A pair of these arms, side by side on one hub, turns a solenoid's level push into a foot's downward push on a piano pedal. Seen from the side with the pivot as origin, the hub's spigot is 20 mm in diameter. An 8 mm pin, guided level at 114 mm above the pivot, pushes forward from 30 to 2 mm behind it while the arm swings down 14°. The upright that carries the foot is bolted at two points with M5 screws: 195 mm forward and 29 mm down, and 209 mm forward and 43 mm up. Each arm takes half of a 220 N peak push. The arms are on show indoors, and 20 are needed in a year.

The pin moves in a straight line and the arm in an arc, so the pin must slide in the arm. Over the stroke it shifts 3.9 mm. The slot is 8.3 mm wide with 6 mm between its end centres, and leans 7°, so that it passes through upright at mid-stroke.

The crank is 22 mm wide in 5 mm plate. At the hub's edge it carries 110 N × 0.096 m = 10.6 N m, or 10,600/403 = 26 MPa, which is low for 6061.

In front the arm forks. Two bolts 73 mm apart hold the upright, so the pedal's push cannot turn it about a single screw.

The whole outline is one laser cut, tumbled and polished. Only the hub's 20 mm bore is reamed, because the hub is pressed into it.

The part in CadQuery (millimetres):

```python
"""Pedal arm."""

import math
import cadquery as cq

PEDAL_SWING = 14
ARM_T = 5
CRANK = (-30, 114)
ARM_KNEE = (77, 25)
ARM_TOE = (195, -29)
UPRIGHT_LEAN = 11
PRONG_GAP = 73
CLEAR = {3: 3.4, 4: 4.5, 5: 5.5, 6: 6.6}


def polar(r, degrees, about=(0, 0)):
    return about[0] + r * math.cos(math.radians(degrees)), about[1] + r * math.sin(math.radians(degrees))


ARM_TOP = polar(PRONG_GAP, 90 - UPRIGHT_LEAN, ARM_TOE)


def bar(a, b, width):
    """A round-ended bar from a to b, as thick as the arm."""
    angle = math.degrees(math.atan2(b[1] - a[1], b[0] - a[0]))
    return (
        cq.Workplane("XY", origin=((a[0] + b[0]) / 2, (a[1] + b[1]) / 2, 0))
        .slot2D(math.dist(a, b) + width, width, angle)
        .extrude(ARM_T)
    )


def make_pedal_arm():
    return (
        cq.Workplane("XY")
        .circle(18)
        .extrude(ARM_T)
        .union(bar(CRANK, (0, 0), 22))
        .union(bar((0, 0), ARM_KNEE, 22))
        .union(bar(ARM_KNEE, ARM_TOE, 18))
        .union(bar(ARM_KNEE, ARM_TOP, 13))
        .cut(bar(*[polar(r, 90 + PEDAL_SWING / 2, CRANK) for r in (-5, 1)], 8.3))
        .pushPoints([(0, 0)])
        .circle(20 / 2)
        .cutBlind(ARM_T)
        .pushPoints([ARM_TOE, ARM_TOP])
        .circle(CLEAR[5] / 2)
        .cutBlind(ARM_T)
    )


result = make_pedal_arm()
```
